A disinfecting robot has a drum standing clear of its wheeled base, so that a scanner can look out between them. Four of these spacers are the only link.

- Base deck: 5 mm thick, 9 mm hole, M8 × 20 screw from below.
- Drum deck: 5 mm thick, underside 92 mm above the base deck's top. Its hole is 11.4 mm, and an M8 × 20 screw comes from above through a 1.6 mm washer of 16 mm diameter.
- The spacer must centre the drum deck as it is lowered on.
- Load on one spacer: 180 N along its axis from weight and a push at the top; allow double for bumps.
- Dealers lift the drum off for large repairs, so the joint is undone repeatedly.
- Floors are wet-mopped. Yearly need: 800.

Repeated undoing and a thin threaded spigot speak for steel rather than aluminium. Free-cutting 11SMnPb30 turns and taps quickly, and zinc plating guards it against damp.

The body is 20 mm round and 92 mm long between its shoulders, giving each deck a broad seat. Even 360 N on it is only about 1.4 MPa beside the thread.

On top stands an 11 mm spigot, 4 mm high, with 0.2 mm of play all round in the deck's hole. Its chamfer helps the drum find its place. As the deck is 5 mm thick, the spigot ends 1 mm below its surface, so the washer clamps the deck and not the spigot. The M8 thread leaves 1.5 mm of wall there.

The foot has no such spigot. In the base deck's 9 mm hole the M8 screw leaves 0.5 mm of play all round, so two spacers can stand up to 1 mm off their spacing, while the drum deck's holes forgive only 0.4 mm. As drawn, the drum may therefore not go on. The lower screws must be tightened with a setting plate over the four spigots, its holes 11.1 mm wide and placed as in the drum deck; that holds the spacing to 0.1 mm. These screws then stay tight when a dealer lifts the drum off.

Both ends are tapped 22 mm deep. The lower screw enters 15 mm, and the upper one just over 17 mm measured from the spigot's tip.

The model, in build123d:

```python
"""Neck spacer."""

from build123d import *

DECK_T = 5
NECK_L, NECK_D, NECK_PILOT_D = 92, 20, 11
ABOVE = (Align.CENTER, Align.CENTER, Align.MIN)


def disc(d, z0, z1, mode=Mode.ADD, at=((0, 0),)):
    with Locations(*((x, y, z0) for x, y in at)):
        Cylinder(d / 2, z1 - z0, align=ABOVE, mode=mode)


TAP_DEPTH = {3: 10, 4: 11, 5: 15, 6: 20, 8: 22}
d = NECK_D
length = NECK_L
tap = 8
depth = TAP_DEPTH[8]
pilot = NECK_PILOT_D

top = length + (DECK_T - 1 if pilot else 0)
with BuildPart() as part:
    disc(d, 0, length)
    chamfer(part.edges().filter_by(GeomType.CIRCLE), 0.5)
    if pilot:
        disc(pilot, length, top)
        chamfer(part.edges().filter_by(GeomType.CIRCLE).sort_by(Axis.Z)[-1], 0.5)
    disc(tap, 0, depth, Mode.SUBTRACT)
    disc(tap, top - depth, top, Mode.SUBTRACT)

result = part.part
```
